With a full bin, a robot vacuum can rock back on its two wheels. A small roller under its tail must then touch the floor first and roll, carrying up to 10 N for a moment. In level running it stays at least 7 mm above the floor, to pass door strips, but it must reach lower than the bin's underside at 9 mm. It sits in a pocket 12.7 mm wide and 16 mm long, with its roof 22.5 mm above the floor. Slots 3.35 mm wide, 19.6 mm from end to end, support it on both sides; their roofs are at 16.35 mm. A plate closes them from below, with its top at 13 mm and an opening of 12.6 by 15 mm. Dust and hair are everywhere, and nobody will oil it. 50,000 a year.

Roller and axle are one acetal moulding, which slides dry on the polycarbonate or ABS of a bin and leaves no separate pin to lose.

The diameter is 14 mm. With the axis 14.7 mm up, the roller's lowest point is 7.7 mm above the floor, between the two limits, and clears the pocket's roof by 0.8 mm. It is 11.8 mm wide and barrel-shaped, 12 mm at the ends, so it does not dig in an edge when the robot turns.

Stubs of 3.15 mm reach 9.5 mm to each side. Their draft thins them to 3.04 mm where they enter the slots, which leaves 0.3 mm of play between the plate and the slots' roofs. At rest they lie on the plate, and the roller hangs 0.2 mm lower, 7.5 mm above the floor, still between the limits. With 5 N on each, about 7 mm from the middle web, they see 11 MPa.

Both ends are hollowed to leave a 2 mm web. A solid barrel would shrink unevenly and sink at its surface. The parting runs across the middle, and each mould half forms one end with its stub.

CAD program (CadQuery, mm):

```python
"""Tail wheel, drawn about its own centre, with its axle along z. In the robot the axle lies level, 14.7 above the floor."""

import math
import cadquery as cq

LEAST_DRAFT = 0.5
TAIL_D = 14


def turned(profile):
    """A closed profile of (r, z) turned about z."""
    return profile.revolve(360, (0, 0, 0), (0, 1, 0))


def barrel(d, width, end_d):
    return turned(
        cq.Workplane("XZ")
        .moveTo(0, -width / 2)
        .lineTo(end_d / 2, -width / 2)
        .threePointArc((d / 2, 0), (end_d / 2, width / 2))
        .lineTo(0, width / 2)
        .close()
    )


def post(d, height, lean):
    """A round post raised from z = 0, smaller at its end by the draft."""
    end_r = d / 2 - height * math.tan(math.radians(lean))
    return turned(
        cq.Workplane("XZ").polyline([(0, 0), (d / 2, 0), (end_r, height), (0, height)]).close()
    )


pocket = turned(cq.Workplane("XZ").polyline([(0, 1), (4.4, 1), (4.5, 5.9), (0, 5.9)]).close())
axle = post(3.15, 9.5, LEAST_DRAFT)

wheel = (
    barrel(TAIL_D, 11.8, 12)
    .cut(pocket)
    .cut(pocket.mirror("XY"))
    .union(axle)
    .union(axle.mirror("XY"))
)

result = wheel
```
